Inside a flow-through washing brush, this body leads cleaner at 38 °C and up to 0.25 bar from a 12 mm bore hose to the brush head, and holds a plug that shuts it in a quarter turn. Heights are from the shoulder that rests on the grip: below it the grip has an M20 x 1.5 thread, 17 mm deep, with the hose under it; from 56 to 68 mm the brush head screws on with M16 x 2; and at 36 mm the plug crosses, a 1:5 taper 14 mm in diameter at the flow's axis, drawn in with 20 N, with an 8 mm tail, O-rings of 15.5 x 1.5 and 8 x 1.5 mm, and a disc that starts 12 mm in front of the flow's axis, with two recesses of 130 degrees, 8.8 to 11.3 mm from the plug's axis, that should meet the stops. A hood, 30 mm wide inside and cut away 27 mm wide in front of the plug, is fixed to the side by a 2.9 mm tapping screw level with the plug; 2,000 a year.

One piece joins hose, grip, plug and head, so it is injection-moulded, in PP, which resists the cleaner.

The bore only narrows from the head's end to 7.1 mm in the hose tail, so a single slide draws it. The tail has barbs for the hose. The plug's seat is formed by the front half of the mould, with a pocket at each end that squeezes the 1.5 mm O-rings to about 1.2 mm.

Two lugs on the barrel's front face span 40 degrees each. In the plug's 130 degree recesses they leave exactly 90 degrees of travel. They are 2.8 mm high, so they cross the 1 mm gap under the disc and reach 1.8 mm into its recesses.

A small boss reaches 14.9 mm from the axis, just inside the hood. Its pilot hole, 2.3 mm wide and 5.4 mm deep, is drilled for the 2.9 mm screw.

CAD program (build123d, mm):

```python
"""Brush valve."""

from build123d import *

UP = (Align.CENTER, Align.CENTER, Align.MIN)
DRAFT = 1
NECK_R = 7.5
TAP_THREAD, TAP_THREAD_L = 20, 16  # M20 x 1.5
TAP_TURN = 90
BARREL_H, BARREL_R, BARREL_FRONT, BARREL_BACK = 36, 11, 11, 9  # the brush's valve
PLUG_R = 7
PLUG_SLOPE = 0.1
TAPER_FRONT = 7.5
TAPER_BACK = -7
RING_SQUEEZED = 1.2
RING_ROOM = 2.3
FRONT_RING = 15.5
LUG_H = 2.8
LUG_ANGLE = 40
TAIL_D = 8
GRIP_R = 19
HEAD_Z = 56
HEAD_THREAD = 16
HEAD_THREAD_L = 12
HOOD_BOSS = 14.9
HOOD_PILOT = 2.3
HOOD_PILOT_L = 5.4
HOSE_BORE = 12
BARB_L = 22


def turned(*outline):
    """A round body from its (r, z) outline."""
    with BuildPart() as body:
        with BuildSketch(Plane.XZ):
            Polygon(*outline, align=None)
        revolve(axis=Axis.Z)
    return body.part


def barb():
    """Tail for a hose of 12 bore, from z = 0 downward."""
    r = HOSE_BORE / 2
    return turned((0, 0), (r, 0), (r, -10), (r + 0.7, -10.1), (r, -16), (r + 0.7, -16.1), (r - 0.3, 0.3 - BARB_L), (3, -BARB_L), (0, -BARB_L))


def plug_place(height):
    """The plug's z points out of its barrel, its y along the flow."""
    return Location((0, 0, height), (90, 0, 0))


def sectors(inner, outer, height, start, angle):
    """Two opposite parts of a ring before the valve's barrel, in the plug's frame."""
    with BuildPart() as body:
        for heading in (start, start + 180):
            with BuildSketch(Plane.XZ.rotated((0, 0, heading))), Locations((inner, BARREL_FRONT)):
                Trapezoid(outer - inner, height, 90 - DRAFT, align=Align.MIN)
            revolve(axis=Axis.Z, revolution_arc=angle)
    return body.part


def on_taper(z, grow=0):
    return PLUG_R + PLUG_SLOPE * z + grow, z


GLAND_R, GLAND_Z = FRONT_RING / 2 + RING_SQUEEZED, TAPER_FRONT + 0.2  # the front O-ring's room in the barrel
HOOD_SCREW = Location((0, 0, BARREL_H), (0, -90, 0))  # on the valve; z points outward


def plug_seat():
    tail, back = TAIL_D / 2, TAPER_BACK - RING_ROOM
    return plug_place(BARREL_H) * turned(
        (0, -BARREL_BACK - 2), (tail + 0.12, -BARREL_BACK - 2), (tail + 0.16, back), (tail + RING_SQUEEZED - 0.03, back),
        (tail + RING_SQUEEZED + 0.03, TAPER_BACK - 0.5), on_taper(TAPER_BACK - 0.5), on_taper(GLAND_Z),
        (GLAND_R - 0.03, GLAND_Z), (GLAND_R + 0.03, BARREL_FRONT), (0, BARREL_FRONT))


def valve_bore():
    step, end = 2 - TAP_THREAD_L, -TAP_THREAD_L - BARB_L
    return turned((0, 90), (5.55, 90), (4.6, step), (3.8, step - 1), (3.55, end), (0, end))


def valve_moulding():
    """The brush's valve; the origin is the shoulder over its lower thread."""
    r, top, rim = HEAD_THREAD / 2, HEAD_Z + HEAD_THREAD_L, BARREL_R - 0.2
    with BuildPart() as body:
        with Locations(HOOD_SCREW):
            Cylinder(3, HOOD_BOSS + 1, align=UP)
        Cylinder(HOOD_BOSS, 2 * top, mode=Mode.INTERSECT)
        add(Pos(0, 0, -TAP_THREAD_L) * barb())
        add(turned((0, -TAP_THREAD_L), (HOSE_BORE / 2, -TAP_THREAD_L), (TAP_THREAD / 2, 0.4 - TAP_THREAD_L), (TAP_THREAD / 2, 0), (12, 0.2), (12, 2), (9.5, 3),
                   (9.5, 16), (NECK_R, 21), (NECK_R, HEAD_Z - 2), (r, HEAD_Z - 1), (r, top - 0.1), (5, top), (0, top)))
        with Locations(plug_place(BARREL_H)):
            add(turned((0, -BARREL_BACK - 2), (6.1, -BARREL_BACK - 2), (6.2, -BARREL_BACK), (rim, -BARREL_BACK), (BARREL_R, 0), (rim, BARREL_FRONT), (0, BARREL_FRONT)))
            add(sectors(GLAND_R + 0.3, rim, LUG_H, (TAP_TURN - LUG_ANGLE) / 2, LUG_ANGLE))  # stop lugs
        add([plug_seat(), valve_bore()], mode=Mode.SUBTRACT)
    return body.part


r, floor = HOOD_PILOT / 2, HOOD_BOSS - HOOD_PILOT_L
with BuildPart() as valve:
    add(valve_moulding())
    with Locations(HOOD_SCREW):
        add(turned((0, floor - 0.6 * r), (r, floor), (r, GRIP_R), (0, GRIP_R)), mode=Mode.SUBTRACT)

result = valve.part
```
